- Holds the outer bearing of a belt pulley on a robot's arm link. There are two pulleys in an arm: four brackets a year.
- The link is a channel 50 mm wide outside, with 3 mm flanges. Datum: the shaft axis and the flanges' free edges.
- At one pulley the flanges end 16.5 mm beyond the axis and are only 19 mm deep.
- Bearing cap: 33 mm across, four M3 on 25.4 mm, seated 18 mm above the flange edges and facing the link. It finds its own place on the 10 mm shaft, which ends 2 mm above that seat.
- The belt leaves along the link and must pass freely.
- Load: up to 500 N along the link, 14.5 mm above the flange edges. Any shift would slacken the belt.

A bridge over the link, open at both ends for the belt, is what a short piece of channel already is. I saw 33 mm from 56 x 36 x 3 mm channel in 6061-T6; that is all the flange offers at the outer pulley.

The legs reach 15 mm down over the flanges. Inside they are milled to 50.4 mm over their last 16 mm, with a lead-in, so that the bracket slides on without force.

Screws in 3.4 mm holes could slip, so four 2.5 mm spring pins carry the pull and M3 screws only hold the bracket on. Each pin takes 125 N directly and about 190 N from the tilting moment, together some 230 N. On 2.5 x 2.8 mm of wall that is 33 MPa. The pin holes are drilled through bracket and link in one jig.

The back has a 14 mm hole for the shaft's end and four 3.6 mm holes, which let the cap float 0.3 mm before it is tightened.

CAD program (build123d, mm):

```python
"""Box bracket. Four spring pins lead the belt's pull into the upper arm; its screws only hold it on.

Origin: on the shaft's axis, in the outer face of the back. z points toward the link, whose flange edges lie at z = 21.
BOX_Z, BOX_SCREW_Z and BOX_PIN_Z are heights above the middle of the link's depth, where those edges lie at 19.
"""

import math
from build123d import *

CLEAR = {3: 3.4, 4: 4.5, 5: 5.5, 6: 6.6, 8: 9, 10: 11}  # ISO 273 medium clearance holes
WALL = 3  # of the channel
LEAD_IN = 0.4
SPRING_PIN = (2.5, 6)  # ISO 8752
NEST_PLAY = 0.4  # where one piece goes between the legs of a channel, one of the two is milled this much free
CAP_PCD = 25.4
CAP_BORE = 14
CAP_HOLE = 3.6
UPPER_W = 50
BOX_L, BOX_DEEP, BOX_Z, BOX_SCREW_X, BOX_SCREW_Z = 33, 36, 40, 10, 9
BOX_PIN_X, BOX_PIN_Z = 12, 15
NEST_DEEP = 16  # the legs are milled so far in from their ends
SHOULDER = 40
UP = (0, 0, 1)
BACK = (0, 1, 0)
ON_BASE = (Align.CENTER, Align.CENTER, Align.MIN)


def aim(at, way, x=None):
    return Location(Plane(origin=at, x_dir=x, z_dir=way))


def ring(pcd, count=4, start=45, z=0, centre=(0, 0)):
    turns = [math.radians(start + 360 * k / count) for k in range(count)]
    return [(centre[0] + pcd / 2 * math.cos(a), centre[1] + pcd / 2 * math.sin(a), z) for a in turns]


def grid(xs, ys, zs=(0,)):
    return [(x, y, z) for x in xs for y in ys for z in zs]


def pair(half, middle=0):
    return (middle - half, middle + half)


def holes(d, depth, way, points):
    with Locations(*[aim(p, way) for p in points]):
        Cylinder(d / 2, depth, align=ON_BASE, mode=Mode.SUBTRACT)


def block(xs, ys, zs, mode=Mode.ADD):
    with Locations((min(xs), min(ys), min(zs))):
        Box(max(xs) - min(xs), max(ys) - min(ys), max(zs) - min(zs), align=Align.MIN, mode=mode)


def channel_stock(width, deep, wall, x0, x1, z=0):
    """Channel along x with its back at z and its legs upward."""
    with BuildPart() as bar:
        block((x0, x1), pair(width / 2), (z, z + deep))
        block((x0, x1), pair(width / 2 - wall), (z + wall, z + deep), Mode.SUBTRACT)
    return bar.part


def cap_holes(thick, x=0, start=0):
    holes(CAP_BORE, thick, UP, [(x, 0, 0)])
    holes(CAP_HOLE, thick, UP, ring(CAP_PCD, start=start, centre=(x, 0)))


STRADDLE_W = UPPER_W + 2 * WALL  # channel that sits over the upper arm's flanges


def straddle(length, deep):
    with BuildPart() as channel:
        add(channel_stock(STRADDLE_W, deep, WALL, *pair(length / 2)))
        block(pair(length), pair((UPPER_W + NEST_PLAY) / 2), (deep - NEST_DEEP, deep), Mode.SUBTRACT)
        chamfer(channel.edges().filter_by(Axis.X).group_by(Axis.Z)[-1].sort_by(Axis.Y)[1:3], LEAD_IN)
    return channel.part


with BuildPart() as bracket:
    add(straddle(BOX_L, BOX_DEEP))
    for d, x, z in ((CLEAR[3], BOX_SCREW_X, BOX_SCREW_Z), (SPRING_PIN[0], BOX_PIN_X, BOX_PIN_Z)):
        holes(d, STRADDLE_W, BACK, grid(pair(x), [-STRADDLE_W / 2], [BOX_Z - z]))
    cap_holes(WALL, start=SHOULDER)

result = bracket.part
```
